A servo's third stage needs a driving pinion that turns between two brass bushes, bore 2.01 mm and 1.45 mm long, whose facing ends are 4.4 mm apart. From the lower bush's face, a driving wheel with a 1.6 mm thick hub is to be fixed on it from 0.2 to 1.8 mm, and the driven wheel (45 teeth, module 0.3, 20°, shift −0.5, 8.4 mm away) lies from 2.2 to 4.1 mm. It carries 0.147 N m at stall and turns at up to 1,360 rpm in grease, with about 0.2 mm of end play.

The centre distance leaves 11 teeth, whose roots are only 2.85 mm across. A bore for a 2 mm pin would leave walls of 0.4 mm, so the pinion is solid and carries its own journals.

They are 1.98 mm across and 1.4 mm long, ground together in one holding to run true, with 0.03 mm of play in the bushes. The toothed length is 4.2 mm, which leaves 0.2 mm of end play.

At stall the teeth push with 147 / 1.65 = 89 N, so the material is 16MnCr5, turned, hobbed and case-hardened. The lower 1.7 mm of the teeth is turned down from 4.1 to 3.6 mm. The wheel's hub is pressed on there up to the shoulder, and the teeth themselves carry the torque.

CAD program (CadQuery, mm):

```python
"""Pinion 2, drawn upside down: z = 0 is the end of the upper journal, and the lower bush's face lies at z = 5.7."""

import math
import cadquery as cq


class Gear:
    def __init__(self, module, teeth, shift, outside, thinning):
        self.module, self.teeth, self.shift = module, teeth, shift
        self.outside, self.thinning = outside, thinning


PRESSURE_ANGLE = 20
SLOW_THINNING = 0.015
PINION_2 = Gear(0.3, 11, 0.5, 4.1, SLOW_THINNING)


def root_d(gear):
    return gear.module * (gear.teeth - 2.5 + 2 * gear.shift)


STUB_LEAD = 0.15
WHEEL_2_Z = 15.55
WHEEL_2_H = 4.85
PINION_2_Z, PINION_2_L, STUB_2_D = 18.7, 4.2, 3.6
JOURNAL_D, JOURNAL_L = 1.98, 1.4  # pinion 2 is cut on its own shaft, whose ground ends run in two bushes
STUB_2_L = WHEEL_2_Z + WHEEL_2_H - PINION_2_Z
PIN_LEAD = 0.2


def flank(gear, radius):
    """Half the angle, in radians, that a tooth spans at a radius."""
    involute = lambda a: math.tan(a) - a
    pressure, pitch_r = math.radians(PRESSURE_ANGLE), gear.module * gear.teeth / 2
    thick = gear.module * (math.pi / 2 + 2 * gear.shift * math.tan(pressure)) - gear.thinning
    return thick / 2 / pitch_r + involute(pressure) - involute(math.acos(min(pitch_r * math.cos(pressure) / radius, 1)))


def teeth(gear, outside=None, inside=None):
    """The outline of a gear with round roots, a tooth on +X; the involute starts at the foot."""
    pressure, pitch_r, pitch = math.radians(PRESSURE_ANGLE), gear.module * gear.teeth / 2, 2 * math.pi / gear.teeth
    tip, root = (outside or gear.outside) / 2, (inside or root_d(gear)) / 2
    roll = pitch_r * math.sin(pressure) - gear.module * (1 - gear.shift) / math.sin(pressure)
    foot = math.hypot(pitch_r * math.cos(pressure), max(roll, 0))
    polar = lambda r, a: (r * math.cos(a), r * math.sin(a))
    side = lambda k, hand: [polar(r, k * pitch + hand * flank(gear, r)) for r in (foot, (2 * foot + tip) / 3, tip)]
    outline = cq.Workplane("XY").moveTo(*side(0, -1)[0])
    for k in range(gear.teeth):
        rising, falling = side(k, -1), side(k, 1)
        outline = (
            outline.threePointArc(rising[1], rising[2])
            .threePointArc(polar(tip, k * pitch), falling[2])
            .threePointArc(falling[1], falling[0])
            .threePointArc(polar(root, (k + 0.5) * pitch), side(k + 1, -1)[0])
        )
    return outline.close()


def turned(profile):
    """A solid turned about Z from points (diameter, z)."""
    return cq.Workplane("XZ").polyline([(d / 2, z) for d, z in profile]).close().revolve(360, (0, 0), (0, 1))


def arbor_profile(stock=0.0):
    """The outside of pinion 2 as (diameter, z): journal, teeth, stub, journal; stock is left a side on the journals."""
    journal, lead, stub, outside = JOURNAL_D + 2 * stock, PIN_LEAD + stock, STUB_2_D, PINION_2.outside
    end, length = JOURNAL_L + PINION_2_L, PINION_2_L + 2 * JOURNAL_L
    return [(journal - 2 * lead, 0), (journal, lead), (journal, JOURNAL_L), (outside, JOURNAL_L), (outside, end - STUB_2_L), (stub, end - STUB_2_L),
            (stub, end - STUB_LEAD), (stub - 2 * STUB_LEAD, end), (journal, end), (journal, length - lead), (journal - 2 * lead, length)]


length = PINION_2_L + 2 * JOURNAL_L
pinion = turned([(0, 0), *arbor_profile(), (0, length)])
pinion = pinion.intersect(teeth(PINION_2, PINION_2.outside + 0.05).extrude(length))

result = pinion
```
